- This is the upright wall of a splash guard round a grinding wheel. It catches water thrown off the wheel's flange and upper rim.
- The guard comes off sideways in two like halves, with the spindle in place. Each half has its own wall.
- Datum: wheel axis, and the underside of the guard's lid (z = 0, down negative).
- Lid half: stainless sheet 1.52 mm thick, outside diameter 275 mm. The wall hangs from it.
- Wheel flange and wheel: up to 250 mm diameter from z = -63 to -118, up to 6,000 rpm. Grinding teeth end at z = -123 when new.
- With a worn wheel, the wafer comes up to z = -119.
- A fixed nozzle outside comes within 141 mm of the axis.
- Behind the guard, a fixed sheet bracket and the bellows on it come within 140 mm of the axis. The guard moves up and down past them with the spindle.
- Deionised water and silicon slurry.
- 80 a year.

Water is the only load, so thin sheet does: 304 stainless, 1.52 mm, the same as the lid, so that the two weld evenly.

The strip is cut by laser and rolled to a half circle of 275 mm outside diameter, flush with the lid's edge. That leaves 11 mm between its inner face and the wheel, 3.5 mm to the nozzle outside, and 2.5 mm to the bracket and bellows behind, which is the tightest place.

It is 99 mm high. This covers the whole flange and the top 11 mm of the wheel, which throw off the water that lands on them. It ends 20 mm above the wafer even when the wheel is worn, so it can't touch the work and the slurry can run out below. The grinding teeth stay uncovered; this is a splash wall and doesn't stop a broken tooth.

Both halves are the same piece turned round. The rear one can't be drawn off backward, as the bracket and bellows are only 2.5 mm away: once the front half is off, it is unscrewed, turned round the spindle to a free side and drawn off there. The weld is passivated so that it doesn't rust in pure water.

The part in FreeCAD (millimetres):

```python
"""Guard band.

z = 0 is its lower edge and z points up; the underside of the lid, the brief's datum, is at z = 99.
COLLAR_Z, HOUSING_Z and GUARD_Z are heights above the machine's floor.
"""

import FreeCAD as App
import Part
from FreeCAD import Vector

STAINLESS = 1.52
COLLAR_Z = 1098
COLLAR_H = 20
HOUSING_Z = COLLAR_Z + COLLAR_H
GUARD_D = 275
GUARD_Z = 1019


def half_cylinder(d, h):
    """Half a cylinder about z, on the +x side."""
    half = Part.makeCylinder(d / 2, h, Vector(0, 0, 0), Vector(0, 0, 1), 180)
    return half.rotated(Vector(0, 0, 0), Vector(0, 0, 1), -90)


def half_ring(outer, inner, h):
    return half_cylinder(outer, h).cut(half_cylinder(inner, h))


result = half_ring(GUARD_D, GUARD_D - 2 * STAINLESS, HOUSING_Z - GUARD_Z)
Part.show(result)
```
